Please design the hollow plunger of a vacuum cup holder: it carries the cup, passes the air (3 mm bore or more) and slides up 20 mm. Heights at full length, from the top of the cup's washer:

- Washer: 8.4 mm bore, 1.6 mm thick, below 0. Then 4 mm of rubber with a 7.8 mm bore.
- Cup screw: M6x1, head seating at -5.6, shank 8 mm long with its first 1.5 mm plain. Tightened to 2.7 N m, which the key must not feel.
- Lower guide: 10 mm H7, 24.5 to 33. Its underside stops the upward stroke.
- Key in that guide: 3 mm wide, 25.75 to 31.75, inner face 3.775 mm off the axis. Free turn under 4°.
- Spring: 8.2 mm inside, 9.4 outside, standing on the plunger at 34.
- Upper guide: 8 mm H7, 64.3 to 68.2.
- Air fitting: M6x1, 5 mm long, on a 6 x 7.7 mm gasket at 68.5.

Side load at the cup 9.4 N. 10,000 a year.

The cup screw's torque must be held by a spanner, so the plunger is turned from 12 mm hexagon bar and keeps 4.5 mm of it as a foot. The foot's top face also meets the lower guide after exactly 20 mm. Brass C360 cuts fast and takes the two M6 threads; nickel plating covers it.

The journals are 9.95 and 7.95 mm, h7, with 0.05 mm of play. They are cut in one pass to stay in line. The step between them, at 34 mm, seats the spring.

A 5 mm bore runs right through, since that is the core hole of M6x1. At the cup's end it is opened to 6.2 mm for 2 mm, to clear the screw's plain shank.

The spigot below the foot is 8.3 mm across and 5.6 mm long. The rubber seals on it, and the screw seats on its end.

The keyway is 3.06 mm wide, 1.3 mm deep and 27.6 mm long, which leaves the key 0.8 mm at both ends of the stroke. Under it, 1.2 mm of wall remains.

CAD program (CadQuery, mm):

```python
"""Shaft. Origin: the hexagon's underside. The keyway and one flat face +y."""

from math import cos, radians, tan
import cadquery as cq

STROKE = 20
LEAD_IN = 0.3  # chamfers where one piece enters another
ROOT_R = 0.2  # the turning tool's nose in the shaft's corners
PORT_D, PORT_PITCH = 6, 1  # M6x1, at both ends of the shaft
CUP_WEB = 4
WASHER_T = 1.6
WASHER_BORE = 8.4
GASKET_T = 0.5
BODY_L = 44
STOP_H = 0.5
TOP_GUIDE_D = 8
STOPPER_H = 8.5
KEY_W = 3
KEY_L = 6
KEY_Z = STOPPER_H / 2  # its middle, over the lower guide's underside
GUIDE_D = 10  # H7
FOOT_AF, FOOT_H, FOOT_FACE_D, FOOT_BEVEL = 12, 4.5, 11.8, 30
SHAFT_L = FOOT_H + STROKE + BODY_L + STOP_H - GASKET_T  # from the hexagon's underside
GUIDE_PLAY = 0.05  # both journals are h7; plated, they run with 0.03 to 0.07
SHAFT_D, STEM_D = GUIDE_D - GUIDE_PLAY, TOP_GUIDE_D - GUIDE_PLAY
TOP_EDGE = 0.1  # on the stem's end; small, to leave the gasket its face
GUIDED_L = 9.5  # of the thick part inside the body, extended
SHOULDER_Z = FOOT_H + STROKE + GUIDED_L
SPIGOT_D, SPIGOT_L = WASHER_BORE - 0.1, WASHER_T + CUP_WEB  # through washer and cup; its length sets the cup's squeeze
SPIGOT_LEAD_L, SPIGOT_LEAD_ANGLE = 0.5, 20  # for the cup
AIR_BORE = PORT_D - PORT_PITCH  # the ports' core hole runs right through
TOP_PORT_L, CUP_PORT_L, PORT_MOUTH_D = 6.5, 9.5, 6.1
RUN_OUT_D, RUN_OUT_L = 6.2, 2  # the cup's port is opened to clear the screw's plain shank and run-out
KEYWAY_W, KEYWAY_DEPTH = KEY_W + 0.06, 1.3  # the shaft has 1.6 degrees of play, under 3 at the limits
KEYWAY_SPARE = 0.8  # past the key at both ends of the stroke; with the fitting off, the closed top end keeps the shaft in
KEYWAY_Z, KEYWAY_L = FOOT_H + KEY_Z + STROKE / 2, KEY_L + STROKE + 2 * KEYWAY_SPARE  # its middle and its length


def across_corners(af):
    return af / cos(radians(30))


def bevel_drop(af, face_d, angle):
    """How far a hexagon's corners lie under its face, when they are turned off from face_d at that angle."""
    return (across_corners(af) - face_d) / 2 * tan(radians(angle))


corner, shaft, stem, spigot = across_corners(FOOT_AF) / 2, SHAFT_D / 2, STEM_D / 2, SPIGOT_D / 2
section = (
    cq.Sketch()
    .polygon([
        (0, -SPIGOT_L),
        (spigot - SPIGOT_LEAD_L * tan(radians(SPIGOT_LEAD_ANGLE)), -SPIGOT_L),
        (spigot, SPIGOT_LEAD_L - SPIGOT_L),
        (spigot, 0),
        (corner, 0),
        (corner, FOOT_H - bevel_drop(FOOT_AF, FOOT_FACE_D, FOOT_BEVEL)),
        (FOOT_FACE_D / 2, FOOT_H),
        (shaft, FOOT_H),
        (shaft, SHOULDER_Z - LEAD_IN),
        (shaft - LEAD_IN, SHOULDER_Z),
        (stem, SHOULDER_Z),
        (stem, SHAFT_L - TOP_EDGE),
        (stem - TOP_EDGE, SHAFT_L),
        (0, SHAFT_L),
        (0, -SPIGOT_L),
    ])
    .vertices(
        cq.selectors.NearestToPointSelector((spigot, 0, 0))
        + cq.selectors.NearestToPointSelector((shaft, FOOT_H, 0))
        + cq.selectors.NearestToPointSelector((stem, SHOULDER_Z, 0))
    )
    .fillet(ROOT_R)
    .reset()
)

# the hexagon bar
bar = (
    cq.Workplane("XY", origin=(0, 0, -SPIGOT_L))
    .polygon(6, across_corners(FOOT_AF))
    .extrude(SPIGOT_L + SHAFT_L)
)

# the keyway, closed at both ends
keyway = (
    cq.Workplane("XZ", origin=(0, shaft - KEYWAY_DEPTH, KEYWAY_Z))
    .slot2D(KEYWAY_L, KEYWAY_W, 90)
    .extrude(-shaft)
)

result = (
    cq.Workplane("XZ")
    .placeSketch(section)
    .revolve(360, (0, 0, 0), (0, 1, 0))
    .intersect(bar)
    .faces(">Z").workplane()
    .hole(AIR_BORE)
    # the fitting's port
    .faces(">Z").workplane()
    .cskHole(PORT_D, PORT_MOUTH_D, 90, depth=TOP_PORT_L)
    # the cup screw's port
    .faces("<Z").workplane()
    .cboreHole(PORT_D, RUN_OUT_D, RUN_OUT_L, depth=CUP_PORT_L)
    .cut(keyway)
)
```
